Customers fit horns to this last gear of a micro servo: 20-tooth spline, 3.9 mm across, 3 mm long, with a 1.7 mm tapping screw. It turns 90 degrees each way and gives 0.089 N m at stall. Heights are from the deck. A ten-tooth pinion 6.2 mm away (module 0.275, 20 degrees, shift 0.43, tip 3.52 mm) spans 3.75 to 6.55 mm; the step is 3.4:1. The position sensor's 1.3 mm shaft, which turns with this gear, enters from below, from 3.95 to 6.35 mm, with a flat 0.4 mm in front of the axis and a 0.3 mm point. Another gear ends at 3.85 mm. The cover has a 4.0 mm bore from 6.55 to 8.2 mm, its ends chamfered 0.15 mm and its boss 5.2 mm across, and a roof at 7.2 mm; under it a stop rib, its front face 1.0 mm behind the axis, hangs down to 6.55 mm. The gear must come off by hand and return in one position only. Volume is 300,000 a year, for use in humid air.

The wheel has 34 teeth, 2.5 mm wide, for 0.089 N m / 4.39 mm = 20 N at the tooth. Acetal holds its strength in humid air and slides well in the cover, so wheel, journal and spline are one moulding.

The journal is 3.96 mm in the 4.0 mm bore. The spline starts 0.1 mm above the cover, so a horn clears it.

From below the wheel is cored 1.4 mm deep between hub and rim, which avoids a thick lump that would sink and distort the teeth. A 1.1 mm web remains.

The socket has a flat and is 0.01 mm tight: one position, and fingers can pull it off. A funnel guides the shaft in. The horn screw's hole, 1.3 mm wide and 4 mm deep, ends 0.95 mm above the socket.

A lug 1.4 mm wide stands at the front of the upper face. It meets the rib 4 degrees past either end of travel.

The model, in build123d:

```python
"""Output gear, from its underside, which lies 3.95 mm above the deck; the front is -Y."""

import math
from build123d import *

LEAD_IN = 0.15
INSIDE_R = 0.35
LAST = 0.275
OUTPUT_WHEEL = (LAST, 34, 0.19, 10.0)
PRESSURE_ANGLE, BACKLASH, CLEARANCE = 20, 0.03, 0.06  # the last lies under the mate's tips
OUTPUT_Z, OUTPUT_FACE = 3.95, 2.5
SNUG = 0.05
JOURNAL_PLAY = 0.04
LIGHT_PRESS = 0.01
OUTPUT_TOP = 11.3  # above the deck
TURRET_BORE = 4.0
JOURNAL_D = TURRET_BORE - JOURNAL_PLAY
SPLINE_D, SPLINE_L = 3.9, 3.0  # takes the horns of the 3.9 mm micro servo spline
SPLINE_TEETH, SPLINE_ROOT_D = 20, 3.55
HORN_HOLE_D, HORN_HOLE_DEPTH = 1.3, 4.0  # for a 1.7 mm horn screw
LUG_W, LUG_H, LUG_IN, LUG_OUT = 1.4, 0.6, 2.8, 4.3
HUB_D, RIM_D, WEB = 3.2, 7.2, 1.1  # cored from below
SHAFT_D, KEY_L, KEY_FLAT, KEY_LEAD_IN = 1.3, 2.4, 0.4, 0.3
UP = (Align.CENTER, Align.CENTER, Align.MIN)


def polar(radius, angle):
    return radius * math.cos(angle), radius * math.sin(angle)


def gear_outline(module, teeth, shift, tip_d, phase=0):
    """Involute spur teeth with full round roots; the first stands `phase` pitches from +X."""
    alpha, pitch = math.radians(PRESSURE_ANGLE), 2 * math.pi / teeth
    base, root, tip = module * teeth / 2 * math.cos(alpha), module * (teeth / 2 - 1 + shift) - CLEARANCE, tip_d / 2
    foot = max(base, root + module / 4)

    def half_tooth(radius):
        roll = math.acos(base / radius)
        on_pitch_circle = (math.pi / 2 + 2 * shift * math.tan(alpha) - BACKLASH / 2 / module) / teeth
        return on_pitch_circle + (math.tan(alpha) - alpha) - (math.tan(roll) - roll)

    with BuildSketch(mode=Mode.PRIVATE) as outline:
        with BuildLine():
            for k in range(teeth):
                middle = (k + phase) * pitch
                rising, falling = ([polar(r, middle + side * half_tooth(r)) for r in (foot, (foot + tip) / 2, tip)] for side in (-1, 1))
                ThreePointArc(*rising)
                Line(rising[-1], falling[-1])
                ThreePointArc(*reversed(falling))
                ThreePointArc(falling[0], polar(root, middle + pitch / 2), polar(foot, middle + pitch - half_tooth(foot)))
        make_face()
    return outline.sketch


def keyed_end(length=KEY_L, interference=0):
    """An end of the sensor shaft, pointed, with its flat to the front; or the socket that is pressed on it."""
    radius = (SHAFT_D - interference) / 2
    with BuildPart(mode=Mode.PRIVATE) as end:
        Cylinder(radius, length, align=UP)
        chamfer(end.edges().group_by(Axis.Z)[-1], KEY_LEAD_IN)
        split(bisect_by=Plane.XZ.offset(KEY_FLAT - interference / 2), keep=Keep.BOTTOM)
    return end.part


def keyed_socket(depth, interference):
    """For an end of the sensor shaft, with a funnel at its mouth."""
    mouth = SHAFT_D / 2 + KEY_LEAD_IN
    with BuildPart(mode=Mode.PRIVATE) as socket:
        add(keyed_end(depth, interference))
        Cone(mouth, KEY_FLAT / 2, mouth - KEY_FLAT / 2, align=UP)
    return socket.part


def rims(part, z, diameter):
    """The round edges of that diameter at that height."""
    return [e for e in part.edges().filter_by(GeomType.CIRCLE) if abs(e.arc_center.Z - z) < 1e-3 and abs(2 * e.radius - diameter) < 0.01]


top = OUTPUT_TOP - OUTPUT_Z
with BuildPart() as gear:
    extrude(gear_outline(*OUTPUT_WHEEL, phase=0.5), OUTPUT_FACE)
    Cylinder(JOURNAL_D / 2, top - SPLINE_L, align=UP)
    with BuildSketch(Plane.XY.offset(top - SPLINE_L)):
        flanks = [(SPLINE_ROOT_D, -0.4), (SPLINE_D, -0.1), (SPLINE_D, 0.1), (SPLINE_ROOT_D, 0.4)]
        Polygon(*[polar(d / 2, (k + part) * 2 * math.pi / SPLINE_TEETH) for k in range(SPLINE_TEETH) for d, part in flanks], align=None)
    extrude(amount=SPLINE_L)
    # Lead-in for the horn
    with BuildSketch(Plane.XZ):
        Polygon((SPLINE_ROOT_D / 2 - SNUG, top), (TURRET_BORE / 2, top - 2 * LEAD_IN), (TURRET_BORE / 2, top), align=None)
    revolve(axis=Axis.Z, mode=Mode.SUBTRACT)
    # Stop lug
    with Locations((0, -(LUG_IN + LUG_OUT) / 2, OUTPUT_FACE)):
        Box(LUG_W, LUG_OUT - LUG_IN, LUG_H, align=UP)
    # Coring, and the socket that seats on the sensor shaft's end, its flat toward the lug
    with BuildSketch():
        Circle(RIM_D / 2)
        Circle(HUB_D / 2, mode=Mode.SUBTRACT)
    extrude(amount=OUTPUT_FACE - WEB, mode=Mode.SUBTRACT)
    fillet(rims(gear, OUTPUT_FACE - WEB, RIM_D) + rims(gear, OUTPUT_FACE - WEB, HUB_D), INSIDE_R)
    fillet(rims(gear, OUTPUT_FACE, JOURNAL_D), LEAD_IN)
    add(keyed_socket(KEY_L, LIGHT_PRESS), mode=Mode.SUBTRACT)
    with Locations((0, 0, top)):
        CounterSinkHole(HORN_HOLE_D / 2, HORN_HOLE_D / 2 + LEAD_IN, HORN_HOLE_DEPTH, 90)

result = gear.part
```
